- Visible ring that covers the step between a robot joint's housing and its cap, and keeps the cap's seal from creeping outward.
- Datum: joint axis is z; z = 0 on the axis of the side neck, which points to +x. All edges run straight across in y.
- Below: housing ledge on an arc through (x, z) = (-60.6, 1), (0, 32), (58.5, 60.5).
- Above: cap edge on an arc through (-60.6, 20.4), (0, 43.4), (58.5, 62.9).
- Inside: housing wall, a cone of radius 59.4 at z = 0 and 58.1 at z = 62.5. The seal lies on top of this wall, which ends about 2 mm below the cap edge at back and neck.
- It may stand up to 0.8 mm proud of the skin, whose radius is 60.6 at z = 0 and 59.2 at z = 62.5.
- No load but handling; dust and splashes.
- 3,000 a year.

This is a shape that sweeps up round a barrel, wanted 3,000 times a year and seen by everyone, so I mould it in PC-ABS and paint it silver.

The ring is a plain cone, 1.4 mm thick, with an outer radius of 61.0 at z = 0. Its side leans by about 1.2°, which is the draft that lets it leave the mould along the axis. A barrel-shaped ring that followed the skin exactly would have none over part of its height. The cone stands 0.4 mm proud of the skin at the foot of the back and 0.5 mm at the neck, and is nearly flush between.

The lower edge follows the ledge. The upper edge stays 0.4 mm short of the cap, so the cap closes on its seal and not on the trim. The ring is 19 mm high at the back and only 2 mm at the neck. There is 0.2 mm of play to the wall all round, so it drops on without force. Ledge and cap trap it, and it needs no clips or glue.

CAD program (FreeCAD, mm):

```python
"""Large trim."""

from math import sqrt
import FreeCAD as App
import Part
from FreeCAD import Vector

RUNNING_GAP = 0.6
TRIM_THICK = 1.4
TRIM_PROUD = 0.4


class Size:
    """One size of joint. Its frame: z along the joint toward the cap, 0 on the neck's axis, the neck along +x."""

    def __init__(self, r, belly, crown_r, crown_z, top, out, trim_low, trim_high, band_wide, band_at):
        self.r, self.belly = r, belly
        self.crown_r, self.crown_z = crown_r, crown_z
        self.top = top
        self.trim_low, self.trim_high = trim_low, trim_high
        self.band_low = band_at - band_wide / 2  # from a seam
        self.band_top = -out + self.band_low + band_wide
        self.mouth = self.band_top + RUNNING_GAP  # the housing's end


LARGE = Size(
    r=58.5, belly=60.6, crown_r=58.8, crown_z=70, top=78, out=79,
    trim_low=(1, 32, 60.5), trim_high=(20, 43, 62.5),
    band_wide=8, band_at=12.5,  # to hide the M4 heads
)


def section(*corners):
    """Half a section through corners (r, z), to be revolved about z."""
    points = [Vector(r, 0, z) for r, z in corners]
    return Part.Face(Part.makePolygon(points + points[:1]))


def barrel_arc(j):
    """The one arc that housing and cap share."""
    return Part.Circle(Vector(j.r, 0, j.mouth), Vector(j.belly, 0, 0), Vector(j.crown_r, 0, j.crown_z))


def barrel_r(j, z):
    arc = barrel_arc(j)
    return arc.Center.x + sqrt(arc.Radius**2 - (z - arc.Center.z) ** 2)


def trim_r(j, z, inset=0):
    """The trim is a cone, so that it has draft; the housing's rim follows it."""
    top = j.trim_high[2]
    return j.belly + TRIM_PROUD + (barrel_r(j, top) + 0.1 - j.belly) * z / top - inset


def rim_cone(j, outer, inner):
    low, high = -5, j.top
    return section((trim_r(j, low, inner), low), (trim_r(j, low, outer), low), (trim_r(j, high, outer), high), (trim_r(j, high, inner), high))


def above(j, heights):
    """All that lies above one of the trim's edges, which sweep from the back of the barrel up to the neck."""
    arc = Part.Circle(*[Vector(x, 0, z) for x, z in zip((-j.belly, 0, j.r), heights)])
    far = j.belly + 30
    ends = [Vector(x, -far, arc.Center.z + sqrt(arc.Radius**2 - (x - arc.Center.x) ** 2)) for x in (-far, 0, far)]
    edge = Part.Arc(*ends).toShape()
    sides = Part.makePolygon([ends[2], Vector(far, -far, 2 * j.top), Vector(-far, -far, 2 * j.top), ends[0]])
    return Part.Face(Part.Wire([edge] + sides.Edges)).extrude(Vector(0, 2 * far, 0))


j = LARGE

part = rim_cone(j, 0, TRIM_THICK).revolve(Vector(0, 0, 0), Vector(0, 0, 1), 360)
part = part.common(above(j, j.trim_low))
part = part.cut(above(j, j.trim_high))

result = part
Part.show(result)
```
